Work lamps light the ground behind a tracked machine. Its hood, 3 mm steel sheet, is flat on top and then slopes down to the rear at 45°. The lamps have to stand on the slope, upright, and look over it.

Datum: the knee between the hood's flat top and its slope.
- The lamp's axis is 28.8 mm behind the knee, and its seat 45 mm above the flat top.
- The lamp's foot is 40 mm across and 24 mm deep, with an M8 stud 14 mm long underneath. The lamp weighs 0.4 kg.
- People grab it while climbing: 1,000 N sideways or rearward, 60 mm above the seat.
- Rain, vibration.
- 120 a year.

A short piece of flat bar carries the lamp, on a plate that spreads the load over the hood. I saw the bar from 40 × 30 mm S235, square at the top and at 45° at the bottom, so it stands upright on the sloping plate and can be welded all round. The plate takes up 8.5 mm of the height, so on its axis the bar is 45 + 28.8 − 8.5 = 65.3 mm long.

The section matches the lamp's foot: 40 mm across and 30 deep, 3 mm more than the foot at front and rear. A hand's 1,000 N acts at most some 140 mm above the weld, and about the weaker axis that makes 23 MPa. The thin hood will give before the post does, and without the plate it would do so under this very load. At the slope the pull would make 134 N m, on a foot that counts as a disc of 23 mm radius: 0.95 × 134,000 / (23 × 3²) = 615 MPa in the sheet, and mild steel yields at 235.

So a 6 mm plate of S235, 150 × 150 mm, lies between the post and the slope, from 7 mm below the knee downward. The post is welded all round to the plate, and the plate all round to the hood. About the plate's middle the pull makes 163 N m, and the sheet then sees 0.95 × 163,000 / (85 × 3²) = 202 MPa. At the post's foot the pull makes 125 N m, and the plate itself sees 0.95 × 125,000 / (23 × 6²) = 143 MPa. Both stay below yield.

The top is tapped M8, 18 mm deep, so the 14 mm stud doesn't bottom. The thread is masked when the post is painted.

CAD program (build123d, mm):

```python
"""Rear lamp post and its plate, drawn as one piece. The origin is the middle of the lamp's seat, not the knee; Z points up and Y to the rear."""

import math
from build123d import *

DOWN = (0, 0, -1)
BASE = (Align.CENTER, Align.CENTER, Align.MIN)
PITCH = {3: 0.5, 4: 0.7, 5: 0.8, 6: 1, 8: 1.25, 10: 1.5, 12: 1.75, 16: 2, 20: 2.5, 24: 3}  # ISO coarse threads
SIDE_TOP = 1437
KNEE_Y = 778
HOOD_T = 3
LAMP_POST = (40, 30)
REAR_LAMP_Y = 808
REAR_LAMP_Z = 1485
PLATE_W = 150  # square; it spreads the post's load over the thin hood
PLATE_T = 6
PLATE_DOWN = 7  # from the knee down the slope to the plate's upper edge


def outline(*corners):
    """A polygon through (x, y), or (x, y, radius) where the corner is round."""
    points = [c[:2] for c in corners]
    turn = sum(a[0] * b[1] - b[0] * a[1] for a, b in zip(points, points[1:] + points[:1]))
    with BuildSketch() as shape:
        Polygon(*(points if turn > 0 else points[::-1]), align=None)
        for x, y, radius in (c for c in corners if len(c) == 3):
            fillet(shape.vertices().sort_by_distance((x, y, 0))[0], radius)
    return shape.sketch


def rod(d, start, end, mode=Mode.ADD):
    way = Vector(end) - Vector(start)
    with Locations(Plane(start, z_dir=way)):
        Cylinder(d / 2, way.length, align=BASE, mode=mode)


def tapped(d, depth, start, way):
    """A blind thread, and its core hole three pitches deeper."""
    rod(d, start, Vector(start) + Vector(way) * depth, Mode.SUBTRACT)
    rod(round(d - PITCH[d] + 0.01, 1), start, Vector(start) + Vector(way) * (depth + 3 * PITCH[d]), Mode.SUBTRACT)


HOOD_TOP = SIDE_TOP + HOOD_T
HOOD_KNEE = math.tan(math.radians(22.5)) * HOOD_T  # how far the knee's outer corner lies behind the inner one
REAR_POST_L = REAR_LAMP_Z - HOOD_TOP + REAR_LAMP_Y - KNEE_Y - HOOD_KNEE - PLATE_T * math.sqrt(2)  # on its axis, down to the plate
KNEE = Pos(0, KNEE_Y + HOOD_KNEE - REAR_LAMP_Y, HOOD_TOP - REAR_LAMP_Z) * Rot(-45, 0, 0)  # Y runs down the slope, Z out of it

half = LAMP_POST[1] / 2
with BuildPart() as post:
    extrude(Plane.YZ * outline((-half, 0), (half, 0), (half, -REAR_POST_L - half), (-half, half - REAR_POST_L)), LAMP_POST[0] / 2, both=True)
    with Locations(KNEE * Pos(0, PLATE_DOWN + PLATE_W / 2, 0)):
        Box(PLATE_W, PLATE_W, PLATE_T, align=BASE)
    tapped(8, 18, (0, 0, 0), DOWN)

result = post.part
```
